Design the tub that holds an outdoor 22 kW car charger's electronics on a wall: IP54, IK08, -25 to +40 °C, 50,000 a year. Points (x,y,z) are mm from centreline, cover's lower edge and wall.

- Wall: M8 bolts (±92,55/472).
- Lid: underside z104; 4.2 screws (±94,93/243/440), (±42,67); 5 mm foam along x±109, y78–455, then x±74 to y52.
- Outer cover: 240x495; side windows z0–96, y53–462 at the wall, closing in outward by 15° below and 3° above, front corners R28 below and R26 above; hooks (±67,490,7–13); 4.2 screws (±64,15.5,24).
- Hanger: x±47, below y46.
- Glands: M32 (-42,top,50), M25 (0,bottom,24).
- Optional entries: M16 (51,top,45), (67,top,67), (56,401/435,rear); M32 (-36,427,rear). Rear grommets need 4 mm.
- Lead clamp: (0,76,24), 14.8 mm lead, 100 N pull, 2.9 screws x±11.5.
- 2.9 screws: boards z36 (-99/-60/29,262/388), (46/100,259/369), (85,410); sensor z20 (-64/-12,212); terminal cover z95.5 (-73,406), (27,424).
- Rail: z13, 4.2 screws (22,113/199); devices y125–187.
- Between the boards, mains stays left of x37.5.
- Parked connector: 100 N down at z287.

One injection moulding in PC V0 gives walls, posts and cable entries together, and leaves no touchable metal to earth.

The box walls taper from 4.2 mm at the floor to 2.2 mm at the rim, which is 0.6° of draft on each face. The rim ends at z 100.6, 3.4 mm short of the lid, so the 5 mm foam is squeezed by 32%. Eight posts reach z 104 and stop the lid there. They are cored from the back, but 2.5 mm of plastic closes each screw hole.

The box narrows at its foot, which keeps the lower wall bolts outside the seal. The connector load pulls the upper pair with at most 100 × 287/472 = 61 N.

A partition at x 37.5 rises between the mains and low-voltage boards. Unused entries stay closed by skins that thin to 0.45 mm in a groove, where they break; the rear ones are sunk 4 mm for the grommets. The side walls run on beyond the box to fill the cover's side windows. Slides form the gland holes.

The model, in CadQuery:

```python
"""Rear housing."""

from math import radians, tan
import cadquery as cq

WALL = 3
DRAFT = 0.6
SLOPE = tan(radians(DRAFT))
BIG, SMALL, PILOT_RATIO = 4.2, 2.9, 0.85  # screws for plastics and their holes
BEVEL = {73: (0, 495), 98: (16, 490), 120: (34, 482)}
UNDER_ANGLE = 15
TOP_ANGLE = 3
HOOK_X, HOOK_Y, HOOK_L, HOOK_T = 68, 490, 6, 3.8
TAB_X = 64
TAB_Y = 15.5
TAB_Z = 24
FLANGE_T = 6.5
BOX_X, BOX_TOP, BOX_STEP, FOOT_X, BOX_BOTTOM = 109, 455, 78, 74, 52
WING = (44, 473, 97, 20)
TONGUE = 2.2
SEAL = 5
SQUEEZE = 1.6
LID_Z = 104
RIM_Z = LID_Z - SEAL + SQUEEZE
SIDE_SCREWS = [(s * 94, y) for s in (-1, 1) for y in (93, 243, 440)]
LID_SCREWS = [*SIDE_SCREWS, (-42, 67), (42, 67)]
WALL_BOLTS = [(s * 92, y) for s in (-1, 1) for y in (55, 472)]  # slots for the installer's M8 hanger bolts
LEAD_D = 14.8  # five 6 mm2 cores for 32 A are this thick
# at, side, thread, flats
SUPPLY, LEAD = ((-42, BOX_TOP, 50), 1, 32, 36), ((0, BOX_BOTTOM, 24), -1, 25, 30)  # glands M32 and M25
GLAND_WALL = 4.4
GLAND_PLAY = 0.3
DATA_THREAD, KNOCKOUT_SKIN, BREAK_SKIN, GROMMET_RECESS = 16, 2, 0.45, 4
TOP_KNOCKOUTS = [(51, 45), (67, 67)]
BACK_KNOCKOUTS = [(-36, 427, SUPPLY[2]), (56, 435, DATA_THREAD), (56, 401, DATA_THREAD)]
GUARD_Z = 95.5
GUARD_T = 2.5
GUARD_SCREWS = [(-73, 406), (27, 424)]
PARTITION_X, PARTITION_Y, PARTITION_L = 37.5, 360, 40  # between mains and low voltage
BOARD_Z = 36
POWER_BOARD = ((-35, 325), [(x, s * 63) for x in (-64, -25, 64) for s in (-1, 1)])
CONTROL_BOARD = ((73, 335), [*((s * 27, y) for s in (-1, 1) for y in (-76, 34)), (12, 75)])
RAIL_X = 22
RAIL_Y = 156
RAIL_Z = 13
RAIL_H = 7.5
RAIL_SCREWS = [(RAIL_X, RAIL_Y + s * 43) for s in (-1, 1)]
CONTACTOR_W = 54
EARTH_W = 8.2
END_STOP_D = 4
END_STOPS = [(RAIL_X + s * 21, RAIL_Y + t * (CONTACTOR_W + EARTH_W + END_STOP_D + 1) / 2) for s in (-1, 1) for t in (-1, 1)]
SENSOR_X = -38
SENSOR_Y = 212
SENSOR_Z = 20
SENSOR_FEET = 52
SENSOR_SCREWS = [(SENSOR_X + s * SENSOR_FEET / 2, SENSOR_Y) for s in (-1, 1)]
CLAMP_Y = 76
CLAMP_L = 30
CLAMP_W = 12
CLAMP_TOOTH = 3.5
CLAMP_SCREWS = [(s * 11.5, CLAMP_Y) for s in (-1, 1)]
HANGER_TOP = 46
HANGER_X = 47


def in_wall(at, side):
    """On the inner face of the box's drafted top (side 1) or bottom wall, with z outward."""
    x, y, z = at
    return cq.Location((x, y - side * (TONGUE / 2 + (RIM_Z - z) * SLOPE), z), (1, 0, 0), -side * (90 + DRAFT))


def peg(spots, d, root, tip):
    """Drafted pins or holes along z, d across at the tip."""
    height = abs(tip - root)
    up = 1 if tip > root else -1
    cone = cq.Solid.makeCone(d / 2 + height * SLOPE, d / 2, height, cq.Vector(0, 0, root), cq.Vector(0, 0, up))
    return cq.Workplane("XY").pushPoints(spots).eachpoint(lambda loc: cone.moved(loc))


def pilot(spots, screw, mouth, floor):
    d = round(PILOT_RATIO * screw, 1)
    return cq.Workplane("XY", origin=(0, 0, floor)).pushPoints(spots).circle(d / 2).extrude(mouth - floor)


def oblong(w, h, r, x, y, root, tip):
    """A rounded rectangle, laid at z = root and narrowing toward z = tip."""
    outline = cq.Sketch().rect(w, h).vertices().fillet(r)
    return cq.Workplane("XY").placeSketch(outline).extrude(tip - root, taper=DRAFT).translate((x, y, root))


def post(body, spots, top, screw, core):
    """A screw boss on a column that is cored out from the back."""
    floor = top - 3.5 * screw
    return (
        body.union(peg(spots, 2.3 * screw, floor, top))
        .union(peg(spots, core + 5, WALL, floor))
        .cut(peg(spots, core, 0, floor - 2.5))
        .cut(pilot(spots, screw, top, floor))
    )


def knockout(body, place, thread):
    """A skin that lies on z = 0 of the place, with a groove round it to break at."""
    place = place * cq.Location((0, 0, BREAK_SKIN))
    hole = cq.Solid.makeCylinder((thread + GLAND_PLAY) / 2, WALL + 1)
    skin = cq.Solid.makeCone(thread / 2 - 0.5, thread / 2 - 2, KNOCKOUT_SKIN - BREAK_SKIN)
    return body.cut(hole.moved(place)).union(skin.moved(place))


def saddle(top):
    """A rib with two bosses under a clamp bar; the lead lies along y."""
    rib = oblong(CLAMP_L, CLAMP_TOOTH, 1, 0, CLAMP_Y, WALL, top)
    for x, y in CLAMP_SCREWS:  # gussets take the pull
        rib = rib.union(oblong(2.4, CLAMP_W, 1, x, y, WALL, top))
    lead = cq.Workplane("XZ", origin=(0, CLAMP_Y + CLAMP_W / 2, top)).circle(LEAD_D / 2).extrude(CLAMP_W)
    return rib.union(peg(CLAMP_SCREWS, 6.4, WALL, top)).cut(peg(CLAMP_SCREWS, 2.1, top, WALL)).cut(lead)


def both_sides(points):
    return [*points, *((-x, y) for x, y in reversed(points))]


def box_line(grow):
    foot, side = FOOT_X + grow, BOX_X + grow
    return both_sides([(foot, BOX_BOTTOM - grow), (foot, BOX_STEP - grow), (side, BOX_STEP - grow), (side, BOX_TOP + grow)])


def box_loft(low, high):
    return (
        cq.Workplane("XY", origin=(0, 0, WALL))
        .polyline(box_line(low))
        .close()
        .workplane(offset=RIM_Z - WALL)
        .polyline(box_line(high))
        .close()
        .loft()
    )


def screws_of(board):
    (x, y), screws = board
    return [(x + dx, y + dy) for dx, dy in screws]


root = TONGUE / 2 + (RIM_Z - WALL) * SLOPE
flange = both_sides([(x, b[0]) for x, b in BEVEL.items()] + [(x, b[1]) for x, b in reversed(BEVEL.items())])

bottom, top, depth, radius = WING
side_profile = (
    cq.Workplane("ZY", origin=(BOX_X + 5, 0, 0))
    .polyline([
        (0, bottom),
        (depth, bottom + depth * tan(radians(UNDER_ANGLE))),
        (depth, top - depth * tan(radians(TOP_ANGLE))),
        (0, top),
    ])
    .close()
    .extrude(10)
    .edges("|X and >Z")
    .fillet(radius)
)
wing = oblong(2 * root, 1200, 1.5, BOX_X, 0, WALL, RIM_Z).intersect(side_profile)

body = cq.Workplane("XY").polyline(flange).close().extrude(FLANGE_T, taper=DRAFT)
recess = (
    cq.Workplane("XY")
    .polyline(flange)
    .close()
    .offset2D(-WALL)
    .extrude(FLANGE_T - WALL, taper=DRAFT)
    .mirror("XY")
    .translate((0, 0, FLANGE_T))
)
body = (
    body.cut(recess)
    .cut(cq.Workplane("XY", origin=(0, BOX_TOP + root + 1, 0)).box(2 * HOOK_X - 5, 50, 20, centered=(True, False, True)))
    .cut(cq.Workplane("XY").box(2 * HANGER_X + 1, 2 * HANGER_TOP, 20))
    .union(box_loft(root, TONGUE / 2))
    .cut(box_loft(-root, -TONGUE / 2))
    .union(wing.mirror("YZ", union=True))
)

for x, y in SIDE_SCREWS:  # webs tie the columns to the walls
    body = body.union(oblong(BOX_X - abs(x), 3.2, 1.2, (x + BOX_X * x / abs(x)) / 2, y, WALL, 85))
body = post(body, LID_SCREWS, LID_Z, BIG, 8)
body = post(body, GUARD_SCREWS, GUARD_Z, SMALL, 8)
body = body.union(oblong(2 * root, PARTITION_L, 1.5, PARTITION_X, PARTITION_Y, WALL, GUARD_Z + GUARD_T))
body = body.union(saddle(LEAD[0][2]))
body = post(body, screws_of(POWER_BOARD) + screws_of(CONTROL_BOARD), BOARD_Z, SMALL, 3)
body = post(body, SENSOR_SCREWS, SENSOR_Z, SMALL, 3)
body = post(body, [(-TAB_X, TAB_Y), (TAB_X, TAB_Y)], TAB_Z, BIG, 5)
body = body.union(peg(RAIL_SCREWS, 11, WALL, RAIL_Z)).cut(pilot(RAIL_SCREWS, BIG, RAIL_Z, WALL))
body = body.union(peg(END_STOPS, END_STOP_D, WALL, RAIL_Z + RAIL_H))

for s in (-1, 1):  # horns that the cover hooks behind
    reach = HOOK_Y + HOOK_T - 0.3 - BOX_TOP
    body = body.union(oblong(WALL, reach, 1, s * HOOK_X, BOX_TOP + reach / 2, WALL, 28))
    body = body.cut(
        cq.Workplane("XY", origin=(s * HOOK_X, HOOK_Y, FLANGE_T)).box(5, 10, HOOK_L + 0.8, centered=(True, False, False))
    )

for at, side, thread, flats in (SUPPLY, LEAD):
    boss = cq.Solid.makeCylinder(0.63 * flats, GLAND_WALL - 1).moved(in_wall(at, side) * cq.Location((0, 0, 1)))
    x, y, z = at
    hole = cq.Workplane("XZ", origin=(x, y + 5, z)).circle((thread + GLAND_PLAY) / 2).extrude(10)
    body = body.union(boss).cut(hole)

for x, z in TOP_KNOCKOUTS:
    body = knockout(body, in_wall((x, BOX_TOP, z), 1), DATA_THREAD)
for x, y, thread in BACK_KNOCKOUTS:  # sunk, so that the flange of the installer's membrane grommet clears the wall
    body = body.union(peg([(x, y)], thread + 13, WALL, GROMMET_RECESS + KNOCKOUT_SKIN))
    body = body.cut(peg([(x, y)], thread + 8, 0, GROMMET_RECESS))
    body = knockout(body, cq.Location((x, y, GROMMET_RECESS + KNOCKOUT_SKIN), (1, 0, 0), 180), thread)

body = body.cut(cq.Workplane("XY").pushPoints(WALL_BOLTS).slot2D(14, 9, 90).extrude(WALL))

result = body
```
